Gas can enter a vacuum pump from the rear through a short side pipe on its upright inlet pipe. This side pipe is the part to design.

- Datum: the upright pipe's axis, with x along the side pipe. The upright pipe is 42.4 mm outside with a 2 mm wall and has a 36 mm hole facing the branch.
- At x = 70 mm a vacuum flange begins, whose neck is 42.4 mm outside and 38.4 mm inside. Its sealing face is at x = 90 mm.
- The cabinet's rear panel, at x = 53 to 54.2 mm, has a 61 mm opening. The pump moves up to 3 mm in it.
- The customer's valve and bellows weigh 5 kg, centred 100 mm beyond the sealing face.
- Leak-tight at 1 Pa; air, nitrogen and water vapour.
- 1,500 a year.

The stub is a piece of 42.4 x 2 mm tube in 304, the same section as the flange's neck, so the bore runs through without a step and the butt weld joins equal walls. Stainless steel needs no coating against water vapour.

Its inner end is milled to a saddle of 21.2 mm radius that sits on the upright pipe. As both pipes are equally wide, a full saddle would run out into two thin points at the sides, which would burn away in welding. The tube therefore starts square at x = 9 mm. There its inner edge just meets the pipe, and the wedge left outside takes the weld.

The hanging load is light for this section: 49 N x 169 mm / 2,450 mm³ = 3.4 MPa where the stub leaves the pipe. In the panel's opening it has 9.3 mm all round, well over the pump's 3 mm of movement.

The part in OpenSCAD (millimetres):

```openscad
// Rear inlet stub.

$fn = 96;

INLET_X = 296;
INLET_REAR = 386;
INLET_D = 42.4;
INLET_WALL = 2;
KF40_NECK = 20;
SADDLE_AT = 9;
INLET_BORE = INLET_D - 2 * INLET_WALL;
STUB_END = INLET_REAR - KF40_NECK - INLET_X;
eps = 0.01;

// A rod along x, from a place on the x axis.
module rod(d, length, at = 0) {
    translate([at, 0, 0])
        rotate([0, 90, 0])
            cylinder(d = d, h = length);
}

// Copes a tube onto the riser, whose axis is z.
module saddle() {
    cylinder(d = INLET_D, h = 2 * INLET_D, center = true);
}

module stub() {
    difference() {
        rod(INLET_D, STUB_END - SADDLE_AT, SADDLE_AT);
        rod(INLET_BORE, STUB_END + eps);
        saddle();
    }
}

stub();
```
